- Holds the outer ring of the bearing on a robot gripper's lead screw. The datum is the face of the motor plate, which closes the bore.
- Motor plate: four screw pockets of 8.5 mm diameter lie open in that face, on a circle of 35 mm. The screw heads in them end 1 mm below it.
- Hub: a 35 mm bore, 26 mm deep to its shoulder. The bearing, 17 × 35 × 14 mm, lies against that shoulder.
- Lead screw: a collar of 22 mm diameter turns on the axis from 1 to 12 mm. A set screw in it, M6, lies 6 mm from the datum and stands 1 mm proud.
- That set screw is tightened from the side, with this part already round the collar and before the hub goes over them.
- Thrust toward the motor plate: up to 5 kN when the screw forces the jaws open.
- Closed, greased space.
- Twenty a year.

The bearing leaves 12 mm of the bore free, so a ring of that length carries the thrust straight to the motor plate. It is 34.88 mm outside, loose enough to slide in. The 29 mm bore clears the rim of the turning set screw by 2.1 mm and touches only the bearing's outer ring.

A 6.6 mm hole through one side, 6 mm from the end on the motor plate, lets the set screw in. At that section 276 mm² remain, and 5 kN gives 18 MPa. The end on the motor plate has less to stand on: the four pockets leave 186 of its 262 mm², which makes 27 MPa. 6061 is strong enough for both. The ring is turned from bar, drilled in a jig and left bare.

Its weak point is length. Hub depth, bearing width and ring add up, and the motor plate must clamp the ring without standing off the hub. Turned to 12 mm, many rings would be too short: the bearing may be 0.12 mm narrow, and the screw then has that much end play. So each ring is turned 12.4 mm long, and faced at the bearing's end to the measured depth at assembly, which is bearable at this number. The chamfer at that end is turned 0.7 mm wide, and 0.3 mm of it is left on a ring faced to 12 mm.

The model, in FreeCAD:

```python
"""Grip retainer. Its axis is z, and the motor plate's face, the datum, lies at z = 421."""

import FreeCAD as App
import Part
from FreeCAD import Vector

CLEAR = {3: 3.4, 4: 4.5, 5: 5.5, 6: 6.6, 8: 9, 10: 11}  # ISO 273 medium
WIDE_SLIP = 0.12
HUB_Z = 421
GRIP_BEARING = (17, 35, 14)
GRIP_BEARING_Z = 433
FACING = 0.4  # spare length at the bearing's end, faced to the measured depth at assembly
GRUB_Z = 427
FRONT = Vector(-1, 0, 0)


def section(*corners):
    """The half section of a turned piece through (diameter, z); a third number chamfers that corner."""
    points, cut = [Vector(c[0] / 2, 0, c[1]) for c in corners], []
    for k, (corner, p) in enumerate(zip(corners, points)):
        neighbours = points[k - 1], points[(k + 1) % len(points)]
        cut += [p + (q - p).normalize() * corner[2] for q in neighbours] if len(corner) > 2 else [p]
    return Part.Face(Part.makePolygon(cut + [cut[0]]))


d, end = GRIP_BEARING[1] - WIDE_SLIP, GRIP_BEARING_Z + FACING
profile = section((29, HUB_Z), (d, HUB_Z, 0.3), (d, end, 0.3 + FACING), (29, end))
body = profile.revolve(Vector(0, 0, 0), Vector(0, 0, 1), 360)

# the drill starts 1 mm outside the rim
drill = Part.makeCylinder(CLEAR[6] / 2, 6 + 1, Vector(d / 2 + 1, 0, GRUB_Z), FRONT)

result = body.cut(drill)
Part.show(result)
```
